At the mouth of a sliding boom section, two 16 mm side plates stand 120.65 mm apart. Screwed guides in them hold the inner tube. When the load hangs to one side, a guide pushes its plate outward with 17 kN, and nothing yet ties the plates together below. Design that tie.

Measure from the plates' front edge rearward, and up from their lower front corner. The inner tube slides past 16 mm above that corner. It is slid in from the front once the tie is welded in, and a pad under its tail then passes 7.3 mm above the corner. A nylon slide block fills the space between the plates from 20.5 mm rearward. It is fitted from below after painting, and so are the guides before it. They are 38 mm round and sit above the block, with their centres 33 mm rearward. They must still go in once the tie is there.

One a machine, 200 a year. It lives outdoors and sees grit.

Room is short in both directions, so the tie is a flat strip of S355, laser-cut and welded between the side plates at their front edge.

It is 19.55 mm long in the boom's direction, which leaves 1 mm to the slide block. That space stays open until the block is fitted, so the guides can go up behind the strip and then move forward into place. The width is the plates' distance, 120.65 mm.

The thickness follows from the pull. If the strip takes the whole 17 kN, 6.35 mm gives 19.55 × 6.35 = 124 mm² and 137 MPa, well under half the yield. Flush with the plates' lower corner, it stays 10 mm below the moving tube, so grit and paint do not bridge the gap. The pad under the tube's tail clears it by only 1 mm as the tube is slid in, so the strip must not sit any higher. It has no holes, as these would only weaken it.

CAD program (build123d, mm):

```python
"""Collar strap. Ties the side plates together below, ahead of the slide block, so that the guides cannot spread them.

x runs rearward, with the plates' front edge at x = -1545; y = 0 is midway between the plates; z runs up from the strip's underside, which lies at their lower front corner.
"""

from build123d import *

T6 = 6.35
INCH = 25.4
MID_W = 4.75 * INCH
BULKHEAD_X = -1401
COLLAR_X = (-1545, BULKHEAD_X)
MID_SHOE_X = -1480
SHOE_LONG = 3.5 * INCH
UP = (0, 0, 1)


def outline(*corners):
    """A closed outline through corners (x, y) or (x, y, radius)."""
    points = [corner[:2] for corner in corners]
    if sum(a[0] * b[1] - b[0] * a[1] for a, b in zip(points, points[1:] + points[:1])) < 0:
        points.reverse()
    with BuildSketch() as shape:
        Polygon(*points, align=None)
        for x, y, radius in (corner for corner in corners if len(corner) == 3):
            fillet(shape.vertices().sort_by_distance((x, y, 0))[0], radius)
    return shape.sketch


def oblong(x0, x1, y0, y1, radius=0):
    corner = (radius,) if radius else ()
    return outline((x0, y0, *corner), (x1, y0, *corner), (x1, y1, *corner), (x0, y1, *corner))


def plate(sketch, thickness, *drilled):
    """A flat piece with through holes, each set given as (diameter, centres)."""
    with BuildPart() as piece:
        extrude(sketch, amount=thickness, dir=UP)
        for diameter, centres in drilled:
            with Locations(*centres):
                Hole(diameter / 2)
    return piece.part


result = plate(oblong(COLLAR_X[0], MID_SHOE_X - SHOE_LONG / 2 - 1, -MID_W / 2, MID_W / 2), T6)
```
